A sheet-metal box beside a gas cabinet, 325 mm wide and 528 mm high, holds the exhaust's condensate trap and needs a removable front that also carries an emergency stop button. Measured from the box's lower left corner, two steel bars across the opening have M5 threads 20.5 and 304.5 mm to the right, at heights of 16 and 512 mm; the bars are 24 mm high, and the box's right wall ends level with their faces. The button is of the 22 mm type, sits at 162.5 mm across and 264 mm up, and may be struck with about 50 N; the cover stands indoors, flush with the cabinet's front and 1.5 mm before the bars, and 150 are needed a year.

The cover closes the box and holds a button that people hit in a hurry. I laser cut it flat from 1.52 mm steel, which brings it flush, and powder coat it.

It measures 324 x 527 mm and leaves 1 mm beside the gas cabinet and below. Four 5.5 mm holes take the M5 screws, and a 22.3 mm hole takes the button.

The button sits midway between the bars, where the sheet is weakest. Taken as a strip on the bars alone, with a clear span of 472 mm, it sees 50 x 0.472/4 = 5.9 N m. Beside the hole that is about 51 MPa, which mild steel sheet bears without a lasting bend.

The same sum gives 5.5 mm of spring. The box's right wall backs one edge and reduces it. I accept what remains, as the sheet springs back and a flat one needs no folding.

CAD program (build123d, mm):

```python
"""Side box cover."""

from typing import NamedTuple
from build123d import *

RIGHT = (1, 0, 0)
FRONT = (0, -1, 0)
CUT = Mode.SUBTRACT
CLEAR = {2.5: 2.9, 3: 3.4, 4: 4.5, 4.8: 5.5, 5: 5.5, 6: 6.6, 8: 9}  # clearance drills
SINK = {2.5: 5.5, 3: 6.5, 4: 8, 5: 10, 6: 11, 8: 14}  # counterbores


class Room(NamedTuple):
    """The box that a piece or a feature fills. A piece's origin is the low corner of its room."""
    x0: float
    x1: float
    y0: float
    y1: float
    z0: float
    z1: float

    @property
    def at(self):
        return Pos(self.x0, self.y0, self.z0)

    @property
    def size(self):
        return (self.x1 - self.x0, self.y1 - self.y0, self.z1 - self.z0)

    @property
    def mid(self):
        return Vector(self.x0 + self.x1, self.y0 + self.y1, self.z0 + self.z1) / 2

    def grown(self, x=0, y=0, z=0):
        return Room(self.x0 - x, self.x1 + x, self.y0 - y, self.y1 + y, self.z0 - z, self.z1 + z)

    def but(self, **faces):
        return self._replace(**faces)


class Screws(NamedTuple):
    """A pattern of like screws: where their heads sit, and the grip that they pass before the thread."""
    standard: str
    m: float
    length: float
    grip: float
    places: list

    @property
    def name(self):
        return f"{self.standard} {'' if self.standard == 'TAPPING' else 'M'}{self.m}x{self.length}"

    @property
    def piece(self):
        return self.name.replace(self.standard, {CAP: "Cap screw", BUTTON: "Button screw", PAN: "Pan screw", TAPPING: "Tapping screw"}[self.standard])

    def repeated(self, frames):
        return self._replace(places=on(frames, *self.places))

    def within(self, room):
        return self._replace(places=[place for place in self.places if room.x0 < place.position.X < room.x1])


CAP, BUTTON, PAN, TAPPING = "ISO4762", "ISO7380", "ISO7045", "TAPPING"


def facing(way, x, y, z):
    """A place whose z axis points that way; on a wall its y axis points up."""
    return Location(Plane((x, y, z), x_dir=RIGHT if way[2] else (-way[1], way[0], 0), z_dir=way))


def screws(standard, m, length, grip, way, xs, ys, zs):
    """Screws at every crossing of these coordinates."""
    xs, ys, zs = (v if isinstance(v, (list, tuple)) else [v] for v in (xs, ys, zs))
    return Screws(standard, m, length, grip, [facing(way, x, y, z) for x in xs for y in ys for z in zs])


def on(frames, *places):
    """These places in each of the frames."""
    return [frame * place for frame in frames for place in places]


def pair(middle, apart):
    return (middle - apart / 2, middle + apart / 2)


def shifts(xs=(0,), ys=(0,), zs=(0,)):
    return [Pos(x, y, z) for x in xs for y in ys for z in zs]


SKIN = 1.52
WIDTH = 1500
SPLIT_Z = 1250
X0, X1 = pair(0, WIDTH)
GAS_X1 = 425
SIDE_BOX = Room(GAS_X1, X1, SKIN, 320, SPLIT_Z, 1778)
SIDE_BOX_COVER = SIDE_BOX.but(x0=GAS_X1 + 1, y0=0, y1=SKIN, z0=SPLIT_Z + 1)
SIDE_BOX_STRIPS = shifts(zs=(SIDE_BOX.z0 + 16, SIDE_BOX.z1 - 16))
SIDE_BOX_SCREWS = screws(BUTTON, 5, 8, SKIN, FRONT, pair(SIDE_BOX.mid.X, 284), 0, 0)
STOP_BUTTON = facing(FRONT, SIDE_BOX.mid.X, 0, SIDE_BOX.mid.Z)
STOP_HOLE = 22.3


def datum(room):
    """Features are placed by the layout's sizes, while the piece keeps its origin at its own corner."""
    return Locations(room.at.inverse())


def section_plane(axis, at):
    """The sketch plane across an axis; its own axes are the next two (x: y, z; y: z, x; z: x, y)."""
    return {"x": Plane.YZ, "y": Plane.ZX, "z": Plane.XY}[axis].offset(at)


def block(room, mode=Mode.ADD, r=0, axis="z"):
    """A block or a pocket, with the edges along the axis rounded by r."""
    k = "xyz".index(axis)
    u, v, mid = (k + 1) % 3, (k + 2) % 3, tuple(room.mid)
    with BuildPart(mode=Mode.PRIVATE) as feature:
        with BuildSketch(section_plane(axis, room[2 * k])), Locations((mid[u], mid[v])):
            RectangleRounded(room.size[u], room.size[v], r) if r else Rectangle(room.size[u], room.size[v])
        extrude(amount=room.size[k])
    add(feature.part, mode=mode)


def barrel(d, z0, z1, *places, mode=Mode.ADD):
    """A cylinder along the z axis of each place."""
    with Locations(*[place * Pos(Z=(z0 + z1) / 2) for place in places or [Pos()]]):
        Cylinder(d / 2, abs(z1 - z0), mode=mode)


def bore(d, z0, z1, *places):
    barrel(d, z0, z1, *places, mode=CUT)


def clearance(*patterns, sunk=0):
    """Clearance holes for screws, counterbored if their heads are sunk so deep."""
    for s in patterns:
        bore(CLEAR[s.m], -s.grip, 0, *s.places)
        if sunk:
            bore(SINK[s.m], 0, sunk, *s.places)


with BuildPart() as cover, datum(SIDE_BOX_COVER):
    block(SIDE_BOX_COVER)
    bore(STOP_HOLE, -SKIN, 0, STOP_BUTTON)  # IEC 60947-5-1, 22 mm
    clearance(SIDE_BOX_SCREWS.repeated(SIDE_BOX_STRIPS))

result = cover.part
```
